- Stops a lifting arm at the top of its stroke. It hangs from the arm and slides through a swivelling guide on the body.
- Datum: the centre of a spherical rod eye on the arm. The eye has a female M16 thread, 28 mm deep, opening 64 mm below the centre.
- Guide: polymer bush, bore 16.1 mm, from 11 mm above to 6 mm below the swivel axis. A buffer under it ends 35 mm below that axis.
- The swivel axis is 144 mm from the datum with the arm down and 348 mm with it up.
- With the arm up, something on the rod must meet the buffer, adjustably, and press it with up to 7 kN.
- 60 a year.

The rod only pulls. At 7 kN an M16 thread sees 7,000 / 157 = 45 MPa, so plain S355 does. Bright 16 mm bar slides in the bush as it comes, so the piece is cut to length, chamfered, threaded and zinc-plated.

A 20 mm high lock nut under the buffer makes the stop, and turning it sets the height. With the arm up its face lies 348 + 35 = 383 mm from the datum, so the rod must pass 403. Screwed 26 mm into the eye, a 370 mm rod ends at 408.

Both ends are threaded for 50 mm: above for the eye and its jam nut, below for the stop nut's setting. Between them the rod is plain from 88 to 358 mm. The bush travels from 133 to 354 mm, so up to first contact with the buffer it never runs on a thread.

The part in build123d (millimetres):

```python
"""Limit rod. Threaded at its ends and plain where it slides.
z = 0 is its upper end, 38 mm below the eye's centre, and z points down."""

from build123d import *

LIMIT_ROD_LENGTH = 370


def outline(*points):
    """A face through corners (x, y), or (x, y, radius) where they are rounded."""
    if sum(a[0] * b[1] - a[1] * b[0] for a, b in zip(points, points[1:] + points[:1])) < 0:
        points = points[::-1]
    face = Face(Wire.make_polygon([p[:2] for p in points]))
    for x, y, radius in (p for p in points if len(p) == 3):
        face = face.fillet_2d(radius, [face.vertices().sort_by_distance((x, y, 0))[0]])
    return face


def stepped(outside, inside=0, edge=0.5, z=0):
    """Half the section of a turned piece, from steps (diameter, length) along z; every outer corner has a lead-in chamfer."""
    def line(steps):
        ends = [z + sum(s[1] for s in steps[:k]) for k in range(len(steps) + 1)]
        return [Vector(d / 2, ends[k + i]) for k, (d, _) in enumerate(steps) for i in (0, 1)]

    loop = line(outside) + line(inside if isinstance(inside, list) else [(inside, sum(s[1] for s in outside))])[::-1]
    points = []
    for a, p, b in zip(loop[-1:] + loop, loop, loop[1:] + loop[:1]):
        if edge and p.X and (p - a).cross(b - p).Z > 0 and min((p - a).length, (b - p).length) > 2 * edge:
            points += [p + (a - p).normalized() * edge, p + (b - p).normalized() * edge]
        else:
            points.append(p)
    return Plane.XZ * outline(*[(p.X, p.Y) for p in points])


with BuildPart() as part:
    revolve(stepped([(16, LIMIT_ROD_LENGTH)], edge=1), Axis.Z)

result = part.part
```
